This bracket closes a ball-screw slide's front end and holds the screw's far bearing. Datum: the base's end face and the screw axis; inward is into the base.

- Base: a U, 90 mm wide, from 40 mm below the axis up to it; walls 12 mm thick, but 9 mm in their top 7 mm. M4 threads at (±37.5, -29) and (±40.5, -5); 4 mm dowels at (±40.5, -35.5).
- Side covers, closed by the bracket: 94 mm across, tops 22 mm above the axis, edges rounded to 3 mm.
- Bearing 6 x 17 x 6, from 17 to 23 mm inward, free to slide. The shaft ends 14.5 mm inward.
- Rubber buffer, 30 mm outside, 20 mm bore, 20 mm long, its free end 39 mm inward. A runaway carriage hits it with 3 kN.
- Strip clamp: two M4, 9 mm inward, ±13.5, on a seat 22 mm above the axis, in a 37 mm slot between covers.
- Grease nipples behind (±19, -5.5), reached through G1/8 plugs.

Cleanroom; 2,400 yearly.

Plate, bearing nose, shelf and rib in one piece call for die casting: A380, painted, with only the fits machined.

The plate is 5 mm thick where it meets the base. A nose runs 25 mm inward. The buffer sits on its 6 mm spigot, where six ridges grip the bore, against a shoulder 19 mm inward. The 17 mm bearing seat is bored 10 mm deep from the nose's tip, which leaves the bearing 2 mm to slide.

The buffer pushes above all four screws, so the upper pair takes more than the whole blow: 3 kN x 29/24 = 3.6 kN, or 1.8 kN each. A rib 4 mm thick and 16 mm deep runs across above the walls and carries the force out to them.

A milled land meets the base, and two dowels put the bearing on the axis. A 6 mm shelf fills the slot's end and takes the clamp's screws. Two G1/8 ports lie in line with the nipples.

The model, in CadQuery:

```python
"""Front bracket, with x = 0 on the base's end face, inward toward -x, and z = 0 on the screw's axis."""

import math
import cadquery as cq

LENGTH, WIDTH, DECK = 730, 94, 62  # the whole slide, its x from the rear face and its z from the mounting face; the deck is the top of the side covers
EDGE_R = 3  # the rounded shoulder that runs round the deck
REAR_DEPTH, FRONT_PLATE, END_FOOT = 15, 5, 0.5  # the end plates stand clear of the mounting face
BODY_LENGTH = LENGTH - REAR_DEPTH - FRONT_PLATE
BODY_END = REAR_DEPTH + BODY_LENGTH
AXIS_Z = 40  # screw and motor
STROKE = 400
OVERTRAVEL = 5
HOME_X = 221  # the carriage's middle at home; at its stops it stands 20 off the motor cover and 10 off the front clamp
CARRIAGE_X = 343
DRAFT, ROOT_R, STOCK = 1, 0.6, 0.4  # on castings: degrees of draft, inside radius, machining stock
LEAD_IN, EDGE = 0.5, 0.3  # chamfers at seats, and at small holes and edges
DOWEL_PRESS = 0.03
CLEAR = {2: 2.4, 3: 3.4, 4: 4.5}
PORT_D = 9.73
BLOCK_L = 120
TRACK_Y = 32
TURN_R = 6.5
RETURN_Y = TRACK_Y - 2 * TURN_R
BASE_Y = 45
WALL_Y = 33
FLOOR_Z = 11
FLOOR_SLOPE = 4
MOUNT_Y = 37.5
BOLT_Y = 40.5  # the middle of the upper wall
END_HOLES = [(s * y, z) for y, z in ((MOUNT_Y, FLOOR_Z), (BOLT_Y, 35)) for s in (-1, 1)]
FRONT_DOWELS = [(s * BOLT_Y, 4.5) for s in (-1, 1)]  # they put the screw's far bearing on the guide's axis
CLAMP_XS = (108.5, 716)
CLAMP_SCREW_Y = 13.5
SHELF_T = 6  # the seats of the clamps
FOOT_DOWEL_D = 4
SHELF_YS = (9, 36)
END_D = 17
BUFFER_L = 20
BUFFER_SEAT = 6
NOSE_D, NOSE_SHOULDER_D, RIDGE_D, RIDGES = 20.4, 26.5, 2.4, 6
NIPPLE_Z = 34.5
TRAVEL = (HOME_X - OVERTRAVEL - CARRIAGE_X, HOME_X + STROKE + OVERTRAVEL - CARRIAGE_X)
FRONT_STOP_X = CARRIAGE_X + TRAVEL[1] + BLOCK_L / 2
FRONT_SHOULDER = FRONT_STOP_X + BUFFER_L - BODY_END
FRONT_TIP = FRONT_SHOULDER - BUFFER_SEAT
FRONT_SEAT, FRONT_SHELF, FRONT_SHELF_Y, FRONT_SHELF_T = 10, 19, 17.5, 2.5
FRONT_RIB_Y, FRONT_RIB_Z, FRONT_RIB_T, FRONT_RIB_DEPTH = 44, 3.5, 4, 16  # over the base's walls
FRONT_PAD, FRONT_PAD_INSET = 0.3, 0.5  # the milled land that meets the base's end
SLOPE = math.tan(math.radians(DRAFT))


def across(x, way=1):
    """The workplane across the travel at x, facing forward or back; its sketch has z upward."""
    return cq.Workplane(cq.Plane((x, 0, 0), (0, way, 0), (way, 0, 0)))


def mirrored(half):
    """A whole outline from its right half, which runs from the bottom to the top."""
    return half + [(-c[0], *c[1:]) for c in reversed(half)]


def outline(corners):
    """A closed sketch through (u, v), or (u, v, radius) where the corner is rounded."""
    points = [c[:2] for c in corners]
    sketch = cq.Sketch().polygon(points + points[:1]).reset()
    for u, v, *radius in corners:
        if radius:
            sketch = sketch.vertices(cq.selectors.NearestToPointSelector((u, v, 0))).fillet(radius[0]).reset()
    return sketch


def bore(places, d, depth, lead):
    """Bores down from the present points; lead chamfers the mouth."""
    profile = [(0, 0), (d / 2 + lead, 0), (d / 2, -lead), (d / 2, -depth), (0, -depth)]
    tool = cq.Workplane("XZ").polyline(profile).close().revolve(360, (0, 0, 0), (0, 1, 0)).val()
    return places.eachpoint(lambda loc: tool.moved(loc), True)


def boss(places, d, height, draft=DRAFT):
    """A round boss, or a cored hole, that narrows by its draft from d at the present points."""
    cone = cq.Solid.makeCone(d / 2, d / 2 - height * math.tan(math.radians(draft)), height)
    return places.eachpoint(lambda loc: cone.moved(loc), True)


def buffer_nose(root, shoulder, way):
    """A solid nose from root with a buffer's shoulder and spigot; ridges on the spigot bite into the buffer."""
    length = abs(shoulder - root)
    inside = NOSE_SHOULDER_D / 2 - 1
    ridges = across(shoulder, way).polarArray(NOSE_D / 2 - 0.5, 30, 360, RIDGES)
    return (
        boss(across(root, way), NOSE_SHOULDER_D + 2 * SLOPE * length, length)
        .union(boss(across(shoulder, way), NOSE_D + 2 * SLOPE * BUFFER_SEAT, BUFFER_SEAT))
        .edges(">X" if way > 0 else "<X")
        .chamfer(LEAD_IN)
        .union(boss(ridges, RIDGE_D, BUFFER_SEAT - 2, 3))
        .edges(cq.selectors.BoxSelector((shoulder - 0.1, -inside, -inside), (shoulder + 0.1, inside, inside), boundingbox=True))
        .fillet(ROOT_R)
    )


FRONT_TOP_HOLES = [(CLAMP_XS[1] - BODY_END, s * CLAMP_SCREW_Y) for s in (-1, 1)]
GREASE_PORTS = [(s * RETURN_Y, NIPPLE_Z - AXIS_Z) for s in (-1, 1)]  # in line with the carriage's nipples


def cast_front_bracket():
    """As it leaves the die, which parts at the face toward the base. The strip clamp's shelf fills the slot's end."""
    top, shelf, inset = DECK - AXIS_Z, FRONT_SHELF + FRONT_PAD, FRONT_PAD_INSET
    draft = shelf * SLOPE
    land = [(BASE_Y - inset, END_FOOT + inset, 1), (BASE_Y - inset, AXIS_Z - inset, 1), (WALL_Y + inset, AXIS_Z - inset, 1), (WALL_Y + inset, FLOOR_Z - inset, 3)]

    plate = (
        across(FRONT_PAD)
        .placeSketch(outline(mirrored([(WIDTH / 2, END_FOOT - AXIS_Z, 1), (WIDTH / 2, top, EDGE_R)])))
        .extrude(FRONT_PLATE - FRONT_PAD, taper=3)
    )

    # the rib carries the buffer's blow out to the upper screws
    rib_half = [(FRONT_RIB_Y, FRONT_RIB_Z - FRONT_RIB_T / 2, 1.5), (FRONT_RIB_Y, FRONT_RIB_Z + FRONT_RIB_T / 2, 1.5)]
    rib = across(FRONT_PAD, -1).placeSketch(outline(mirrored(rib_half))).extrude(FRONT_RIB_DEPTH, taper=2 * DRAFT)

    # the inside edges round the nose, and those of the rib on the plate
    r = NOSE_SHOULDER_D / 2 + 1
    nose_roots = cq.selectors.BoxSelector((FRONT_PAD - FRONT_RIB_DEPTH - 0.1, -r, -r), (FRONT_PAD + 0.1, r, r), boundingbox=True)
    rib_roots = cq.selectors.BoxSelector(
        (FRONT_PAD - 0.1, -FRONT_RIB_Y - 1, FRONT_RIB_Z - FRONT_RIB_T),
        (FRONT_PAD + 0.1, FRONT_RIB_Y + 1, FRONT_RIB_Z + FRONT_RIB_T),
        boundingbox=True,
    )
    casting = plate.union(buffer_nose(FRONT_PAD, FRONT_SHOULDER, -1)).union(rib).edges(nose_roots + rib_roots).fillet(ROOT_R)

    casting = casting.union(
        across(FRONT_PAD, -1).placeSketch(outline(mirrored([(y, z - AXIS_Z, r) for y, z, r in land]))).extrude(FRONT_PAD + STOCK)
    )

    shelf_half = [
        (SHELF_YS[0], top - FRONT_SHELF_T - draft, 1),  # thin between its screws
        (SHELF_YS[0], top - SHELF_T - draft),
        (FRONT_SHELF_Y + draft, top - SHELF_T - draft),
        (FRONT_SHELF_Y + draft, top + STOCK + draft),
    ]
    casting = casting.union(across(FRONT_PAD, -1).placeSketch(outline(mirrored(shelf_half))).extrude(shelf, taper=DRAFT))

    core_r = END_D / 2
    end_holes = across(-STOCK).pushPoints([(y, z - AXIS_Z) for y, z in END_HOLES])
    return (
        casting.cut(boss(across(FRONT_TIP), END_D - 0.6, FRONT_PAD - FRONT_TIP))
        .edges(cq.selectors.BoxSelector((FRONT_PAD - 0.1, -core_r, -core_r), (FRONT_PAD + 0.1, core_r, core_r), boundingbox=True))
        .fillet(ROOT_R)
        .cut(boss(end_holes, CLEAR[4] + 0.6, FRONT_PLATE + STOCK, 3))
    )


deck = cq.Workplane("XY", origin=(0, 0, DECK - AXIS_Z))
land = mirrored([(BASE_Y, -AXIS_Z), (BASE_Y, 0), (WALL_Y, 0), (WALL_Y, FLOOR_Z + FLOOR_SLOPE - AXIS_Z), (WALL_Y - FLOOR_SLOPE, FLOOR_Z - AXIS_Z)])
dowels = across(0, -1).pushPoints([(y, z - AXIS_Z) for y, z in FRONT_DOWELS])

bracket = (
    cast_front_bracket()
    .cut(deck.box(2 * WIDTH, 2 * WIDTH, SHELF_T, centered=(True, True, False)))
    .cut(across(0, -1).polyline(land).close().extrude(2 * STOCK))
    .cut(bore(across(FRONT_TIP, -1), END_D, FRONT_SEAT, LEAD_IN))
    .cut(bore(dowels, FOOT_DOWEL_D + DOWEL_PRESS, FRONT_PLATE, EDGE))
    .copyWorkplane(across(FRONT_PLATE))
    .pushPoints(GREASE_PORTS)
    .hole(PORT_D, FRONT_PLATE - FRONT_PAD)  # G1/8
    .copyWorkplane(cq.Workplane("XY", origin=(0, 0, DECK - AXIS_Z)))
    .pushPoints(FRONT_TOP_HOLES)
    .hole(4, SHELF_T + 0.5)
)

result = bracket
```
